Holds the fixed shaft of a robot's wheel motor up into its seat in a suspension arm. The wheel is changed by taking this part off from below.

- Shaft: crosswise, with a flat 10.4 mm wide facing down, 0.45 mm below the arm's underside.
- Arm: 30 mm wide, with two M8 threads 18 mm either side of the shaft's axis. The M8 x 25 screws are tightened to 12 N m.
- The shaft brings 22 N m of motor torque and a bending moment of 43 N m from the wheel.
- The part must pass down through an opening of 68 x 44 mm.
- It hangs close above floors that are mopped wet.
- 240 are needed a year.

Each screw at 12 N m pulls about 12/(0.2 x 0.008) = 7,500 N, so this is a short beam pressed against the shaft's flat.

At its middle the moment is 7,500 x (18 - 2.6) = 115,500 N mm. A section 30 mm wide and 10 mm thick has 500 mm³, which gives 231 MPa, inside the 355 MPa of S355. At 8 mm it would be 361 MPa and the plate would yield. The beam bends only a few hundredths of a millimetre, so the 0.45 mm gap stays open and the whole force lands on the shaft.

The plate is 60 x 30 mm: flush with the arm's sides, 7.5 mm of metal beyond each hole, and small enough for the opening. It is laser cut with 4 mm corners and its two 9 mm holes are drilled. Zinc plating protects it from mop water.

CAD program (FreeCAD, mm):

```python
"""Shaft clamp."""

import FreeCAD as App
import Part
from FreeCAD import Vector

ARM_W = 30
CLAMP_L, CLAMP_T, CLAMP_PITCH = 60, 10, 36  # its screws are tightened to 12 N m
PASS = {3: 3.4, 4: 4.5, 5: 5.5, 6: 6.6, 8: 9, 10: 11, 12: 13.5}
SIDES = (-1, 1)


def rounded(length, width, height, radius, base):
    box = Part.makeBox(length, width, height, base)
    middle = base.z + height / 2
    corners = [e for e in box.Edges if abs(e.CenterOfMass.z - middle) < 1e-6]
    return box.makeFillet(radius, corners)


clamp = rounded(CLAMP_L, ARM_W, CLAMP_T, 4, Vector(-CLAMP_L / 2, -ARM_W / 2, -CLAMP_T))
for s in SIDES:
    hole = Part.makeCylinder(PASS[8] / 2, CLAMP_T + 2, Vector(s * CLAMP_PITCH / 2, 0, -CLAMP_T - 1))
    clamp = clamp.cut(hole)

result = clamp
Part.show(result)
```
